A camera drone needs a raised seat on its top deck for one battery, used when the place under the hub is taken. The pack is 92 mm wide, 196 mm long and 34 mm high, weighs 1.3 kg, and is held by two hook-and-loop straps, 20 mm wide and 1.5 mm thick, that pass round pack and seat. Measured from the seat's centre, four 6 mm posts with M3 threads stand 41 mm to each side and 70 mm to front and rear, and leave 32 mm free beneath. Allow for twice the pack's weight, 26 N, outdoors. The yearly need is 100.

The load is small, so a flat plate will do, and at 100 a year I rout it from 2 mm phenolic laminate. At 106 x 214 mm it is a little larger than the pack all round, with 6 mm corners.

The straps decide the slots. The pack's sides lie 46 mm from the centre line, so four slots, 8 mm wide, run from 41 to 49 mm out and let each strap drop straight down. They are 54 mm long, which leaves a 20 mm strap room to shift along the pack, and they stay clear of the posts.

Four 14 x 48 mm openings in the middle and one of 80 x 18 mm near each end take out about 15 g. Four 3.4 mm holes meet the posts. The screw heads stand up under the pack, so it needs a thin pad.

The model, in FreeCAD:

```python
"""Battery tray."""

import FreeCAD as App
import Part
from FreeCAD import Vector

M3_CLEAR = 3.4
PLATE_T = 2
TRAY_W = 106
TRAY_L = 214
TRAY_CORNER = 6
TRAY_POSTS = [(-41, 0), (41, 0), (0, -70), (0, 70)]
TRAY_SLOTS = [(45, 35, 8, 54), (15, 36, 14, 48)]  # x, y, width, length, in each quarter
TRAY_END_SLOT = (91, 80, 18)  # y, length, width


def rounded_plate(x, y, width, length, radius):
    """Plate centred on x, y with rounded upright corners."""
    box = Part.makeBox(width, length, PLATE_T, Vector(x - width / 2, y - length / 2, 0))
    uprights = [e for e in box.Edges if abs(e.Vertexes[0].Z - e.Vertexes[1].Z) > PLATE_T / 2]
    return box.makeFillet(radius, uprights)


tray = rounded_plate(0, 0, TRAY_W, TRAY_L, TRAY_CORNER)

cutouts = []
for x, y, width, length in TRAY_SLOTS:
    for sx in (-1, 1):
        for sy in (-1, 1):
            cutouts.append(rounded_plate(sx * x, sy * y, width, length, 3))
for sy in (-1, 1):
    cutouts.append(rounded_plate(0, sy * TRAY_END_SLOT[0], *TRAY_END_SLOT[1:], 4))
for x, y in TRAY_POSTS:
    cutouts.append(Part.makeCylinder(M3_CLEAR / 2, PLATE_T + 2, Vector(x, y, -1)))

result = tray.cut(cutouts)
Part.show(result)
```
